Behind the upright tail of an outdoor robot sits a small pocket of air sensors. It breathes through eight slots in the sheet, and I'd like a cover outside that keeps rain and spray out of them while air still gets through.

Take the point midway between the two M3 fixing screws, which are 30 mm to either side. The slots are 32 mm wide and 3 mm high, 7.5 mm apart; the lowest is centred 30.5 mm below that point, the highest 22 mm above it. The lowest slot is also the pocket's drain and has to stay one. There is 39 mm free on the tail in every direction. The only loads are knocks from handling. We build 40 robots a year, one cover each.

Slats that fall outward at 45° turn rain away and still leave a wide path for air. There is one opening for each slot, 5.5 mm high, with its lower edge level with the slot's, so nothing dams up behind it. Across the 6 mm depth each opening drops 6 mm, so no level line of sight reaches the sheet.

The lowest opening runs out through the bottom edge of the cover, so water from the pocket drains freely.

The slats are 2 mm thick, measured upright, and undercut from the front, which would ask for slides in a mould. For 40 a year, laser-sintered PA12 makes them with no tool, and it is tough enough for knocks.

The body is 38 × 61 mm. Two ears, 2 mm thick, reach out to the screws, 68 mm overall. The cover is bedded in sealant.

The model, in CadQuery:

```python
"""Air louvre. Slats that fall outward at 45 degrees shed rain and spray from the vents."""

import cadquery as cq

CLEAR = {2.5: 2.9, 3: 3.4, 4: 4.5, 5: 5.5, 6: 6.6}  # clearance holes
AIR_SIZE = (43, 64, 18)
AIR_EARS = [(-30, 0), (30, 0)]
VENT, VENT_PITCH, VENT_COUNT, LOUVRE_T, LOUVRE_SLAT, LOUVRE_EAR = (32, 3), 7.5, 8, 6, 2, 2
VENTS = [(0, (VENT[1] - AIR_SIZE[1]) / 2 + VENT_PITCH * k) for k in range(VENT_COUNT)]  # the lowest is level with the pocket's floor, and drains it

gap, sill = VENT_PITCH - LOUVRE_SLAT, VENTS[0][1] - VENT[1] / 2
ears = (
    cq.Workplane("XY")
    .slot2D(2 * AIR_EARS[1][0] + 8, 8)
    .pushPoints(AIR_EARS)
    .circle(CLEAR[3] / 2)
    .extrude(LOUVRE_EAR)
)
louvre = (
    cq.Workplane("XY", origin=(0, sill, 0))
    .box(VENT[0] + 6, VENT_COUNT * VENT_PITCH + 1, LOUVRE_T, centered=(True, False, False))
    .edges("|Z")
    .fillet(2)
    .union(ears)
)
for k in range(VENT_COUNT):
    slot = (
        cq.Workplane("YZ", origin=(0, sill + VENT_PITCH * k, 0))
        .polyline([(0, 0), (gap, 0), (gap - LOUVRE_T, LOUVRE_T), (-LOUVRE_T, LOUVRE_T)])
        .close()
        .extrude(VENT[0] / 2, both=True)
    )
    louvre = louvre.cut(slot)

result = louvre
```
